On the neck of a robot's cast base stands a small pocket in which a cable band is clamped. It needs a cover that keeps dust out and comes off for cable work.

Measure up from the deck on which the pocket stands, and sideways from the pocket's middle. Its face is 76 wide and 111 high. The opening is 48 wide and runs from the deck itself up to 101. Four M5 tapped holes lie at ±31, 14 and 90 up. Outside the opening, the feet of the side walls run out into the deck with a 6 mm radius, which stands proud of the face.

The face is 262 mm from the robot's turning axis. Above 101 a dog sweeps past at a radius of 271 mm. The cover bears no load. Yearly need: 300.

The awkward spot is the bottom edge: the opening reaches the deck, but the radius at the walls' feet would hold a straight plate off the face. So the main plate, 76 mm wide, starts 6 mm above the deck, clear of the radius. A tongue 44 mm wide hangs from it into the 48 mm opening and ends 1 mm above the deck, which closes most of the gap. That leaves a slit, 1 mm high under the tongue and 2 mm wide at each side of it, which would let dust in. So the fitter fills it with a bead of silicone once the screws are tight, cuts the bead for cable work and lays a new one afterwards.

The cover is laser cut from 3.04 mm S235, flat. Its top corners, 38 mm off the middle, reach a radius of about 268 mm, so the dog passes with 3 mm to spare; a plate twice as thick would leave it only 0.2 mm. Four 5.5 mm holes clear the M5 screws. It is tumbled, because fitters handle it, and painted.

The part in FreeCAD (millimetres):

```python
"""Pocket cover. x runs sideways from the pocket's middle, and y up from the underside of the base, so the deck lies at y = 216. The side at z = 0 lies on the pocket's face."""

import FreeCAD as App
import Part
from FreeCAD import Vector

T3 = 3.04
CLEARANCE = {3: 3.4, 4: 4.5, 5: 5.5, 6: 6.6, 8: 9, 10: 11, 12: 13.5, 16: 17.5, 20: 22}
DECK_Z = 216
DECK_THICK = 20
CORES = [8, *[6] * 16, 8]  # from below: the air hose, power, encoders, earth, the elbow's switch, brakes and 24 V
SHELF_Z = DECK_Z - DECK_THICK
GLIDE_BEAD = 6
CLAMP_RIM = 3
CLAMP_TOP = SHELF_Z + GLIDE_BEAD + sum(CORES) + CLAMP_RIM
POCKET_WIDTH = 76
POCKET_ROOM = 48
POCKET_WALL = 10
POCKET_BLEND = 6  # the radius at the feet of its two walls


def grid(wide, high, middle=(0, 0)):
    return [(middle[0] + i * wide / 2, middle[1] + k * high / 2) for i in (-1, 1) for k in (-1, 1)]


def oblong(wide, high, thick, radius, at=(0, 0)):
    box = Part.makeBox(wide, high, thick, Vector(at[0] - wide / 2, at[1] - high / 2, 0))
    return box.makeFillet(radius, [e for e in box.Edges if e.BoundBox.ZLength > thick / 2])


POCKET_SCREWS = grid((POCKET_WIDTH + POCKET_ROOM) / 2, 76, (0, 268))

low, high = DECK_Z + POCKET_BLEND, CLAMP_TOP + POCKET_WALL
tongue = oblong(POCKET_ROOM - 4, 2 * (POCKET_BLEND - 1), T3, 2, (0, low))  # closes the mouth between the blends, but for a slit that is filled with silicone at fitting

cover = oblong(POCKET_WIDTH, high - low, T3, 3, (0, (low + high) / 2)).fuse(tongue).removeSplitter()
holes = [Part.makeCylinder(CLEARANCE[5] / 2, T3 + 2, Vector(x, y, -1)) for x, y in POCKET_SCREWS]

result = cover.cut(holes)
Part.show(result)
```
